- Closes the back of a robot's elbow over a motor and a turning cable bundle, and comes off for service.
- Datum: the roll axis where it meets the flat seam.
- The casting's edge is 116 mm wide from 40 above to 38 below. It narrows to 52 wide at the top, 60 above, and to 86 wide at 50 below and 82 at the bottom, 76 below.
- Four M4 threads in the seam face: 49 each side at 36 above, 33 each side at 66 below.
- Behind the seam, a motor end 34 mm across stands out 12 mm, centred 43.2 below. Cables reach 22 mm.
- The elbow turns about a cross axis 55 mm ahead of the seam, in a fork 136 wide; nothing may pass 110 mm from that axis. On the left, seen from behind, a stop buffer stands 8 mm into the fork, to 60 mm from the middle, and the cover's side swings past it.
- Indoors, seen by the public, near live wiring.
- 1,200 a year.

A deep, light shell with a good surface, 1,200 times a year, is a moulding. I use flame-retardant ABS, white right through, because mains-voltage wiring lies under it.

The wall is 2.5 mm. The shell follows the casting's edge and stands 31 mm behind the seam, so about 28 mm are free inside for cables that need 22. From 20 mm on, the sides slope inward, and top and bottom are cut back as well. That keeps every corner within about 97 mm of the elbow's axis, where 110 are allowed. The sides are no wider than the casting, 58 mm from the middle, so they pass the stop buffer with 2 mm to spare.

The four screws sit in notches that open outward, with 3.5 mm of plastic under each head. The notches draw straight out with the part, so a plain two-plate mould does. Outer edges are rounded, except where the notches cut them.

The part in build123d (millimetres):

```python
"""Elbow cover, lying on its seam: from the datum x runs across, y up and z back.

ELBOW_SEAM, ELBOW_FACET, ELBOW_BACK and the depths in ELBOW_TAIL count from the elbow's cross axis.
"""

import math
from collections import namedtuple
from build123d import *

Holes = namedtuple("Holes", "face points d depth kind")  # into the face; kind: drilled, flat, reamed, tapped (through) or blind (tapped)
FLAT = Plane.XY.location
SIDE = Plane.XZ.location


def facing(at, out, x=(1, 0, 0)):
    return Plane(at, x_dir=x, z_dir=out).location


def behind(x, y=0, z=0):
    return facing((x, y, z), (1, 0, 0), (0, 1, 0))


def across(*points):
    """An outline from its right half, bottom to top, mirrored across y."""
    return [*points, *[(-p[0], *p[1:]) for p in points[::-1] if p[0]]]


SHOULDER_Z = 320
CLEAR = {2.5: 2.9, 3: 3.4, 4: 4.5, 5: 5.5, 6: 6.6}
DRAFT = math.tan(math.radians(1.1))
COVER_WALL = 2.5
COVER_SEAT = 3.5
COVER_ROUND = 1.2
ELBOW_SEAM = 55
ELBOW_FACET = 75
ELBOW_BACK = 86
ELBOW_HALF = 58
ELBOW_TOP = 60
ELBOW_CHIN = -76
ELBOW_TAIL = [(55, -79), (76, -60), (ELBOW_BACK + 1, -25), (ELBOW_BACK + 1, 13), (58, 64)]
ELBOW_TAPS = Holes(behind(ELBOW_SEAM), across((33, -66), (49, 36)), 4, 9, "blind")


def wrap(circles, grow=0):
    """The outline that runs anticlockwise round circles (x, y, r) and along their tangents."""
    rounds = [(Vector(x, y), r + grow) for x, y, r in circles]
    if len(rounds) == 1:
        return Pos(rounds[0][0]) * Wire.make_circle(rounds[0][1])
    lines = []
    for (a, ra), (b, rb) in zip(rounds, rounds[1:] + rounds[:1]):
        way, lean = (b - a).normalized(), (ra - rb) / (b - a).length
        out = way * lean + Vector(way.Y, -way.X) * math.sqrt(1 - lean ** 2)
        lines.append((a + out * ra, b + out * rb))
    return Wire([edge for (a, b), (c, _) in zip(lines, lines[1:] + lines[:1]) for edge in (Edge.make_line(a, b), Edge.make_tangent_arc(b, b - a, c))])


def corners(points, radius, grow=0):
    """The circles that round the corners of an anticlockwise polygon."""
    points, circles = [Vector(*p) for p in points], []
    for a, b, c in zip(points[-1:] + points[:-1], points, points[1:] + points[:1]):
        u, v = (b - a).normalized(), (c - b).normalized()
        r = math.copysign(radius, u.cross(v).Z)
        centre = b + Vector(u.Y + v.Y, -u.X - v.X) * ((grow - r) / (1 + u.dot(v)))
        circles.append((centre.X, centre.Y, r))
    return circles


def rounded(points, radius, grow=0):
    return wrap(corners(points, radius, grow))


def lug(a, b, radius):
    return wrap([(*a, radius), (*b, radius)])


def prism(face, outline, z0, z1, mode=Mode.ADD):
    extrude(face * Pos(0, 0, z0) * Face(outline), z1 - z0, dir=Plane(face).z_dir, mode=mode)


def taper(face, sections, mode=Mode.ADD):
    """A ruled loft through (height, outline) sections."""
    loft([face * Pos(0, 0, z) * Face(outline) for z, outline in sections], ruled=True, mode=mode)


def rods(face, points, d, z0, z1, mode=Mode.ADD):
    with Locations([face * Pos(x, y, (z0 + z1) / 2) for x, y in points]):
        Cylinder(d / 2, abs(z1 - z0), mode=mode)


def notches(face, screws, width, floor, reach=12, root=0):
    """Drafted notches for screw heads; screws: place and the way, in degrees, in which the notch opens."""
    for (x, y), way in screws:
        taper(face * Pos(x, y) * Rot(0, 0, way), [(floor + h, lug((0, 0), (reach, 0), width / 2 + 2 * DRAFT * h)) for h in (0, 40)], Mode.SUBTRACT)
        if root:
            blend(root)


def blend(radius):
    """Rounds the edges that the last feature has left above the seam."""
    fillet(edges(Select.NEW).filter_by(lambda edge: edge.center().Z > 0.1), radius)


def elbow_section(grow=0, stock=0):
    half, top = ELBOW_HALF + stock, ELBOW_TOP + stock
    return rounded(across((0, ELBOW_CHIN - 0.8), (41, ELBOW_CHIN), (43, -50), (half, -38 + 0.8 * stock), (half, 40 - 0.625 * stock), (26 - 1.6 * stock, top)), 4, grow)


def elbow_cover_body(wall=0):
    with BuildPart() as body:
        taper(FLAT, [(0, elbow_section(-wall)), (ELBOW_FACET - ELBOW_SEAM - wall / 2, elbow_section(-wall - 0.8)), (ELBOW_BACK - ELBOW_SEAM - wall, elbow_section(-wall / 2 - 12))])
        prism(behind(ELBOW_SEAM).inverse() * SIDE, rounded([(0, -90), *ELBOW_TAIL, (0, 70)], 5, -wall), -70, 70, Mode.INTERSECT)
        fillet(body.edges().filter_by(lambda edge: edge.bounding_box().min.Z > 0.1), COVER_ROUND)
        notches(FLAT, zip(ELBOW_TAPS.points, (-45, 30, 150, -135)), 9 + 2 * wall, -1 if wall else COVER_SEAT)
    return body.part


body = elbow_cover_body
wall = COVER_WALL
screws = ELBOW_TAPS.points
thread = 4

with BuildPart() as cover:
    add(body())
    add(body(wall), mode=Mode.SUBTRACT)
    rods(FLAT, screws, CLEAR[thread], 0, SHOULDER_Z, Mode.SUBTRACT)

result = cover.part
```
